A robot's base is open below for assembly. This part closes it, and carries a small circuit board inside.

Origin on the base's round axis, x to the back.
- Recess in the base: 4.5 mm deep, a 145 mm round joined to a box 106 mm wide, open at x 111. The table lies flush with its mouth.
- Gasket: 0.8 mm when squeezed, a band 3.5 mm wide on the line of the screws.
- M3 threads at (x, ±y): (−65, 17.5), (−47.5, 47.5), (−17.5, 65), (17.5, 65), (47.5, 47.5), (76, 45.5), (105, 42), and (105, 0). About 480 N each.
- Board: four M3 fixings, 48 mm along x by 56 mm, centred at x −20, 5 mm above this part and so 8 mm above its underside. They also bond its screens to earth.
- No leak at any fixing under the board; IP67.
- Coolant can creep under the base.
- 1,500 a year.

Between screws up to 42 mm apart, the plate alone must press the gasket. Steel is about three times as stiff as aluminium at the same thickness, and height is short: 3 mm of plate and 0.8 mm of gasket leave 0.7 mm above the table. Hence 3 mm S235, laser cut, and zinc plated after drilling so that the holes are covered and the board's earth path conducts.

- **Outline:** a 144 mm round with a 100 mm wide box to x 110.5. It drops into the recess with 0.5 mm to spare round the curve.
- **Screw holes:** fifteen, countersunk from below to 6.7 mm, so that no head touches the table. The cone is 1.65 mm deep, which leaves 1.35 mm of straight hole.
- **Board fixings:** four 4.2 mm holes take blind clinched standoffs, which leave no open thread to the outside.

The model, in CadQuery:

```python
"""Bottom plate."""

import cadquery as cq

CLEAR = {2.5: 2.9, 3: 3.4, 4: 4.5, 5: 5.5, 10: 11}
SUNK_HEAD = 6.7
BOX_X = 111
FLOOR_T = 3
FLOOR_D = 144
FLOOR_HALF = 50
FLOOR_SCREWS = [(x, side * y) for x, y in ((-65, 17.5), (-47.5, 47.5), (-17.5, 65), (17.5, 65), (47.5, 47.5), (76, 45.5), (105, 42)) for side in (-1, 1)] + [(105, 0)]
BOARD_X = -20
BOARD_HOLES = (48, 56)
STANDOFF_D = 4.2


def keyhole(d, half, back, height, r=6):
    """A round body with the box behind it, seen from above."""
    box = cq.Workplane("XY").box(back, 2 * half, height, centered=(False, True, False))
    return cq.Workplane("XY").circle(d / 2).extrude(height).union(box).edges("|Z").fillet(r)


plate = (
    keyhole(FLOOR_D, FLOOR_HALF, BOX_X - 0.5, FLOOR_T, 8)
    .faces("<Z")
    .workplane(origin=(0, 0, 0))
    .pushPoints(FLOOR_SCREWS)
    .cskHole(CLEAR[3], SUNK_HEAD, 90)
    .faces(">Z")
    .workplane(origin=(BOARD_X, 0, FLOOR_T))
    .rarray(*BOARD_HOLES, 2, 2)
    .hole(STANDOFF_D)
)

result = plate
```
